This is the front half of a toy robot's right upper arm, white and in full view. It meets the back half on the arm's mid-plane. Measured from the shoulder's front-to-back axis, it clasps a drum of 18.6 mm radius whose front end, a 4° cone that falls away toward the rim, stands 12 mm ahead of the mid-plane at 9 mm radius. The drum's end is 3 mm thick, with a 9 mm bore and two opposite 90° sectors of 7.2 mm radius along the horizontal. The arm must turn on it from 10° to 70° out from plumb, and stop there. The elbow block hangs below on a 22 mm square neck; its end plate, 20 mm wide and 2.2 mm thick, lies 33.9 to 36.1 mm below the axis and reaches 14.3 mm forward. A red cap has 2.9 mm pegs 8 mm to each side and 10.5 mm above the axis. The arm's weight puts about 0.09 N m on the shoulder. A 15 x 2 mm O-ring, squeezed by 0.4 mm between the back half and the drum's rear end, is there to hold it by friction, and presses the drum forward against this half. Yearly need: 100,000.

A visible shell that turns on one block and holds another still suits moulded ABS, 1.8 mm thick, drawn off at the mid-plane. All screws come from behind, so this face stays clean: one into the pivot on the shoulder's axis, and one 28.5 mm below it into a 5.5 mm boss. A 4.3 mm spigot on each locates the back half.

The cheek is a dome of 19.4 mm radius, just over the drum's. Inside it a pivot of about 8.6 mm runs through the bore and meets the back half 7 mm ahead of the mid-plane. Two keys, each 30° wide, travel in the 90° sectors; that leaves 60°, and set at mid-spread they stop the arm at 10° and 70°. A ring around them bears on the drum's end.

Below, a frame of 1.2 mm ribs holds the elbow's plate with 0.1 mm to spare on each side. Three more ribs back the frame from above, since an upward push on the forearm lands there. Two 3 mm holes take the cap's pegs.

The model, in CadQuery:

```python
"""Right arm front, lying on its seam: the origin is on the shoulder's axis, Y runs up the arm and Z forward.

It is drawn as the left arm's front and mirrored at the end, so that X then points toward the body.
"""

import math
import cadquery as cq

WALL = 1.8
RIB = 1.2
DRAFT = 0.8
GAP = 0.1  # a side, between pieces that sit still
PLAY = 0.15  # a side, between pieces that move
PEG = 3  # pegs have GAP of play on diameter, and are cemented
PILOT = 2
PILOT_DEEP = 15
BOSS, WELL_BOSS = 5.5, 8.2
SPIGOT = 1  # a boss enters its well's foot by SPIGOT
SPREAD_RANGE = (10, 70)
DRUM_HALF = 12
DRUM_CONE, DRUM_END = 4, 3  # a drum's ends: their cone in degrees, and their thickness, on which the stop keys bear
PIVOT_R, KEY_R, KEY_HALF = 4.35, 6.9, 15
PIVOT_MEET = 7  # the cheeks' pivots meet this far ahead of the seam
FRICTION_RING = (15, 2)  # O-ring
CHEEK_Z = 12.8
SHOULDER_CHEEK = (19.4, 12.2)
SLEEVE = [(-38.5, -15.8, 15.8, 18, 0.85, 0), (-30, -15.6, 15.6, 18.4, 0.85, 0), (-18, -15.2, 15.2, 18.4, 0.83, 0), (-5, -14, 14, 17.5, 0.8, 0)]
SLEEVE_SCREW = (0, -28.5)
CUFF = [(0, -33.5), (7, -32.5), (13, -30), (22, -30.5), (24, -44), (0, -47)]
ELBOW_NECK = 11
ELBOW_TENON = (-36.1, 10, 14.3, 2.2)
CAP_PEGS = [(-8, 10.5), (8, 10.5)]


def tan(degrees):
    return math.tan(math.radians(degrees))


def polar(r, degrees):
    return r * math.cos(math.radians(degrees)), r * math.sin(math.radians(degrees))


def both_sides(half):
    """A whole outline from its right half."""
    return half + [(-x, y) for x, y in half[::-1] if x]


def post(x, y, z0, z1, d, draft=DRAFT):
    """A round boss or hole, d across at z0, that widens toward z1."""
    foot = cq.Plane(origin=(x, y, z0), xDir=(0.6, 0.8, 0), normal=(0, 0, z1 - z0))
    high = abs(z1 - z0)
    solid = cq.Solid.makeCone(d / 2, d / 2 + high * tan(draft), high) if draft else cq.Solid.makeCylinder(d / 2, high)
    return solid.moved(cq.Location(foot))


def block(foot, head):
    """The flat-sided solid between two polygons."""
    sides = [[foot[k - 1], foot[k], head[k], head[k - 1]] for k in range(len(foot))]
    faces = [cq.Face.makeFromWires(cq.Wire.makePolygon([cq.Vector(*p) for p in corners], close=True)) for corners in (foot, head, *sides)]
    return cq.Solid.makeSolid(cq.Shell.makeShell(faces))


def bar(x0, x1, y0, y1, z0, z1, draft=DRAFT):
    """A rib or pocket with these sizes at z0, that widens toward z1."""
    out = abs(z1 - z0) * tan(draft)
    (x0, x1), (y0, y1) = sorted((x0, x1)), sorted((y0, y1))
    return block(*([(x0 - e, y0 - e, z), (x1 + e, y0 - e, z), (x1 + e, y1 + e, z), (x0 - e, y1 + e, z)] for z, e in ((z0, 0), (z1, out))))


def widened(points, by):
    """A closed outline moved outward."""
    turn = math.copysign(1, sum(a[0] * b[1] - a[1] * b[0] for a, b in zip(points, points[1:] + points[:1])))
    ways = [(cq.Vector(c) - cq.Vector(b)).normalized() + (cq.Vector(b) - cq.Vector(a)).normalized() for a, b, c in zip(points[-1:] + points, points, points[1:] + points[:1])]
    return [(x + turn * by * w.y / w.Length, y - turn * by * w.x / w.Length) for (x, y), w in zip(points, ways)]


def contour(points, z, like):
    """A smooth closed curve at height z, paced like the outline that it comes from."""
    run = [0]
    for a, b in zip(like, like[1:] + like[:1]):
        run.append(run[-1] + math.dist(a, b))
    return cq.Wire.assembleEdges([cq.Edge.makeSpline([cq.Vector(x, y, z) for x, y in points], periodic=True, parameters=run)])


def prism(points, z0, z1, grow=0.0, draft=-1.0):
    """A smooth outline drawn from z0 to z1, that widens by draft on the way."""
    return cq.Solid.makeLoft([contour(widened(points, by), z, points) for z, by in ((z0, grow), (z1, grow + abs(z1 - z0) * tan(draft)))], True)


def slab(corners, z0, z1, grow=0.0, draft=-DRAFT):
    """A straight-sided outline drawn from z0 to z1, that widens by draft on the way."""
    rims = []
    for z, by in ((z0, grow), (z1, grow + abs(z1 - z0) * tan(draft))):
        mitres = [by / math.sin((cq.Vector(a) - cq.Vector(b)).getAngle(cq.Vector(c) - cq.Vector(b)) / 2) for a, b, c in zip(corners[-1:] + corners, corners, corners[1:] + corners[:1])]
        rims.append([(*widened(corners, m)[k], z) for k, m in enumerate(mitres)])
    return block(*rims)


def eased(rows, count):
    """Rows at even steps, on curves that pass through the given ones and never overshoot them."""
    steps = [math.hypot(b[0] - a[0], max(abs(v - u) for u, v in zip(a[1:], b[1:]))) for a, b in zip(rows, rows[1:])]
    rates = [[(v - u) / h for u, v in zip(a, b)] for a, b, h in zip(rows, rows[1:], steps)]
    slopes = [rates[0], *([2 * p * q / (p + q) if p * q > 0 else 0 for p, q in zip(a, b)] for a, b in zip(rates, rates[1:])), rates[-1]]
    out = []
    for i in range(count):
        s, k = i * sum(steps) / (count - 1), 0
        while k < len(steps) - 1 and s > steps[k]:
            s, k = s - steps[k], k + 1
        t, h = s / steps[k], steps[k]
        out.append([(1 + 2 * t) * (1 - t) ** 2 * a + t * (1 - t) ** 2 * h * p + t * t * (3 - 2 * t) * b + t * t * (t - 1) * h * q for a, b, p, q in zip(rows[k], rows[k + 1], slopes[k], slopes[k + 1])])
    return out


def arch(poles):
    """A spline along two Bezier curves that meet at the arch's crown."""
    a, b, c, d, e, f = poles
    crown = (c + d) * 0.5
    points = []
    for p, q, r, s in ((a, b, c, crown), (crown, d, e, f)):
        for k in range(12):
            t = k / 12
            points.append(p * (1 - t) ** 3 + q * (3 * t * (1 - t) ** 2) + r * (3 * t * t * (1 - t)) + s * t**3)
    return cq.Edge.makeSpline(points + [f], parameters=[k / 24 for k in range(25)])


def limb(rows, grow=0.0, ends=(0, 0), base=0.0):
    """Half a limb, lofted along Y through arches that stand on Z = base. grow moves its skin out, ends lengthen it."""
    rows, arches = eased(rows, 10), []
    first, last = rows[0][0], rows[-1][0]
    for k, (y, x0, x1, high, full, slant) in enumerate(rows):
        before, after = rows[max(k - 1, 0)], rows[min(k + 1, len(rows) - 1)]
        x0, x1, high = (v + way * grow * min(math.hypot(1, (after[i] - before[i]) / (after[0] - before[0])), 1.5) for i, v, way in ((1, x0, -1), (2, x1, 1), (3, high, 1)))
        share = (y - first) / (last - first)
        y += ends[1] * share - ends[0] * (1 - share)
        mid, half, lean = (x0 + x1) / 2, (x1 - x0) / 2, full * high * tan(1.5)
        poles = [(x0 + base * tan(1.5), base), (x0 + lean, full * high), (mid - full * (half - lean), high), (mid + full * (half - lean), high), (x1 - lean, full * high), (x1 - base * tan(1.5), base)]
        poles = [cq.Vector(x, y + slant * x + (1 - 2 * share) * z * tan(1.5), z) for x, z in poles]
        arches.append(cq.Wire.assembleEdges([arch(poles), cq.Edge.makeLine(poles[-1], poles[0])]))
    return cq.Solid.makeLoft(arches)


def spheroid(radius, rise, z=0.0):
    """Half a flattened or drawn-out ball that stands on height z."""
    return (
        cq.Workplane("XZ", origin=(0, 0, z))
        .lineTo(radius, 0)
        .ellipseArc(radius, rise, 0, 90)
        .close()
        .revolve(360, (0, 0, 0), (0, 1, 0))
        .rotate((0, 0, 0), (0, 0, 1), -97)
    )


def turned(profile):
    """A profile of (radius, along) points turned about Z."""
    return cq.Workplane("XZ").polyline(profile).close().revolve(360, (0, 0, 0), (0, 1, 0)).rotate((0, 0, 0), (0, 0, 1), 120)


def spigot(x, y, meet=0.0):
    """What stands proud of a boss and locates the halves."""
    return post(x, y, meet - SPIGOT, meet, BOSS - 1.2, 0)


def pilot(x, y, z0):
    """A tapered hole for a tapping screw, open at z0."""
    return post(x, y, z0, z0 + PILOT_DEEP, PILOT + 0.08, -DRAFT)


def mortise(x0, x1, y0, y1, z0, top):
    """A frame of ribs that takes a tenon of these sizes."""
    frame = cq.Workplane(obj=bar(x0 - RIB, x1 + RIB, y0 - RIB, y1 + RIB, z0, top, 0.6))
    return frame.cut(bar(x0, x1, y0, y1, z0, top, -0.6))


def drum_face(r, half=DRUM_HALF):
    """How far a drum's conical end stands from its middle, at a radius."""
    return half - (r - 9) * tan(DRUM_CONE)


def thrust_face(half=DRUM_HALF):
    """The face of the plain thrust ring that stands against a drum's end."""
    bore, lip = FRICTION_RING[0] / 2, half + 0.6
    return [(KEY_R - 0.2, lip), (bore - 0.1, lip), (bore, drum_face(bore, half)), (bore + 1.9, drum_face(bore + 1.9, half))]


def keys(angle, z0, z1):
    """The two keys that run in a keyhole's sectors."""
    outline = ((3.4, -1), (KEY_R, -1), (KEY_R, 0), (KEY_R, 1), (3.4, 1))
    return [slab([polar(r, middle + way * KEY_HALF) for r, way in outline], z0, z1, -0.02, 0.55) for middle in (angle, angle + 180)]


def cheek(size, grow=0.0):
    return spheroid(size[0] + grow, size[1] + grow, CHEEK_Z)


def hub(size, key_at):
    """What a cheek carries inside: its pivot, its keys, and a thrust ring."""
    radius, rise = (v - WALL / 2 for v in size)

    def under(r):
        return r, CHEEK_Z + rise * math.sqrt(1 - (r / radius) ** 2)

    thrust = thrust_face()
    pivot = [(0, PIVOT_MEET), (WELL_BOSS / 2 - 0.5, PIVOT_MEET), (PIVOT_R - 0.05, PIVOT_MEET + 1)]
    part = turned(pivot + [under(PIVOT_R + 0.16), under(0)])
    part = part.union(turned(thrust + [under(thrust[-1][0] + 0.2), under(KEY_R - 0.4)]))
    for key in keys(key_at, DRUM_HALF - DRUM_END, under(KEY_R)[1] + 0.3):
        part = part.union(key)
    return part.union(spigot(0, 0, PIVOT_MEET))


foot, half, _, thick = ELBOW_TENON

hollow = (
    cq.Workplane(obj=limb(SLEEVE, -WALL, (-WALL, -WALL), -1))
    .union(cheek(SHOULDER_CHEEK, -WALL))
    .cut(post(*SLEEVE_SCREW, 0, 45, BOSS))
    .cut(mortise(-half - GAP, half + GAP, foot - GAP, foot + thick + GAP, ELBOW_NECK + PLAY, 22))
)
for x, wide in ((-7.5, 0.7), (0, 2.5), (7.5, 0.7)):  # these back the mortise
    hollow = hollow.cut(bar(x - wide, x + wide, foot + thick + 0.5, SLEEVE_SCREW[1], ELBOW_NECK + PLAY, 22))

cuff = cq.Workplane(obj=limb(SLEEVE, 0.6, (0.3, 0))).intersect(prism(both_sides(CUFF), -1, 25))

piece = (
    cq.Workplane(obj=limb(SLEEVE))
    .union(cheek(SHOULDER_CHEEK))
    .union(cuff)
    .cut(hollow)
    .cut(post(0, 0, CHEEK_Z, -1, 2 * SHOULDER_CHEEK[0] + 0.2))
    .cut(bar(-ELBOW_NECK - GAP, ELBOW_NECK + GAP, SLEEVE[0][0] - 2, foot + 0.3, ELBOW_NECK + GAP, -1))
    .union(hub(SHOULDER_CHEEK, -sum(SPREAD_RANGE) / 2))
    .union(spigot(*SLEEVE_SCREW))
    .cut(pilot(*SLEEVE_SCREW, -SPIGOT))
    .cut(pilot(0, 0, PIVOT_MEET - SPIGOT))
)
for x, y in CAP_PEGS:
    piece = piece.cut(post(x, y, CHEEK_Z + 5, 30, PEG, 0))

result = piece.mirror("YZ")
```
